This is the lower part of a slide-in battery case for a toy drone. Measure from the middle of its front lower edge, y rearward and z up. It holds a pouch cell of 25 × 35 × 6.5 mm and, ahead of that, a circuit board of 25.3 × 10 × 0.8 mm with its underside at z 2. On the board sit a power socket at x −6, entered by two blades that span 3.8 × 2.8 mm at z 5, and a USB micro-B socket at x 6. A lid 29.8 mm wide is welded on with its underside at z 8.4; its skirt goes 1 mm deep into the tray's mouth and melts into the wall there, and two posts under it hold the board down at x ±11.7, y 3.5. The bay's walls stand at x ±15.2, with guide ribs reaching in to ±13.85 at y 11 and 37 and, on top of each, a rail 11 mm long that reaches in to ±13.75 and carries the lid's edge. The bay is open below, and there are 48.3 mm from the contacts' wall to the open tail. The user pulls the pack out by hand against a 5 N latch, and a pack offered tail first must not go in. We need 200,000 a year.

The contents set the size. The board and the 35 mm cell, with a 0.8 mm cross wall between them, fill a tray 47.8 mm long; the board's width makes it 27.2 mm, which leaves 0.15 mm to each rail and 0.25 mm to each guide rib. PP with 0.8 mm walls is light and tough enough to be dropped, and welds to a lid of the same material.

The board rests on two ledges at z 2. In the front wall, a 5.6 × 4 mm window clears the power blades and an 8.4 × 3.4 mm one takes the charging lead. Both face the same way, so a single slide in the injection mould cores them.

Near the tail, an ear on each side reaches out to x 14.9. With the pack the right way round the ears stay behind the rear rails. Tail first, they run into them with 1.1 mm of overlap.

Three shallow grooves under the tail give the thumb a grip against the latch. The outside tapers 0.6° toward the floor, and the bottom edge is rounded.

The part in CadQuery (millimetres):

```python
"""Battery tray."""

import math
import cadquery as cq

WALL = 0.8
FINE_DRAFT = 0.6
KEEL_Z = 2.2
BOARD_T = 0.8
PLUG_X = -6
PLUG_Z = 7.2
BATTERY = (27.2, 47.8, 8.4)
LID_W = 29.8
KEY_EAR = (46, 6)  # place and depth of the tray's tail ears, which stop a pack that is offered tail first
CELL = (25, 35, 6.5)
CELL_Y = 29.3
CELL_BOARD, CELL_BOARD_AT, CHARGE_X, CHARGE_WINDOW = (25.3, 10), (0, 5.9, 2), 6, (8.4, 3.4)  # USB micro-B socket
LID_POST = (11.7, 3.5, 1.7)


def slope(degrees):
    return math.tan(math.radians(degrees))


def rectangle(width, length, r=0, inset=0):
    """A rectangle with corner radius r, moved in by inset."""
    outline = cq.Sketch().rect(width - 2 * inset, length - 2 * inset)
    return outline.vertices().fillet(r - inset) if r else outline


def block(x0, x1, y0, y1, z0, z1, r=0, draft=FINE_DRAFT, inset=0):
    """The outline at z0, drawn out to z1 and narrowing by the draft."""
    start = rectangle(x1 - x0, y1 - y0, r, inset)
    end = rectangle(x1 - x0, y1 - y0, r, inset + abs(z1 - z0) * slope(draft))
    return (
        cq.Workplane("XY", origin=((x0 + x1) / 2, (y0 + y1) / 2, z0))
        .placeSketch(start, end.moved(cq.Location(cq.Vector(0, 0, z1 - z0))))
        .loft(ruled=True)
    )


def battery_window(x, z, width, height, r):
    """An opening through the front wall, centred on x and z."""
    return (
        cq.Workplane("XZ", origin=(x, WALL + 0.2, z))
        .rect(width, height)
        .extrude(WALL + 1.2)
        .edges("|Y")
        .fillet(r)
    )


high, (_, y, z) = BATTERY[2], CELL_BOARD_AT
battery_outline = (-BATTERY[0] / 2, BATTERY[0] / 2, 0, BATTERY[1])

tray = block(*battery_outline, high, 0, r=1.2).faces("<Z").edges().fillet(0.6)
tray = tray.cut(block(*battery_outline, high + 0.1, WALL, r=1.2, inset=WALL))

# the board lies on these
rest = block(LID_POST[0] - 0.4, BATTERY[0] / 2 - WALL / 2, 2, y, WALL - 0.1, z)
tray = tray.union(rest).union(rest.mirror("YZ"))
tray = tray.union(
    block(-9.8, 9.8, y + CELL_BOARD[1] / 2 + 0.05, CELL_Y - CELL[1] / 2 - 0.05, WALL - 0.1, z + BOARD_T)
)

# thumb grip
for k in (4, 6.5, 9):
    tray = tray.cut(block(-8, 8, BATTERY[1] - k, BATTERY[1] - k + 1.2, -0.1, 0.3, r=0.4, draft=20))

ear = block(
    BATTERY[0] / 2 - WALL / 2, LID_W / 2, KEY_EAR[0] - 0.45, KEY_EAR[0] + 0.45, high, high - KEY_EAR[1]
)
tray = tray.union(ear).union(ear.mirror("YZ"))

# For the power plug's blades and the charging lead.
board = z + BOARD_T
tray = tray.cut(battery_window(PLUG_X, PLUG_Z - KEEL_Z, 5.6, 4, 0.4))
tray = tray.cut(battery_window(CHARGE_X, board - 0.3 + CHARGE_WINDOW[1] / 2, *CHARGE_WINDOW, 0.6))

result = tray
```
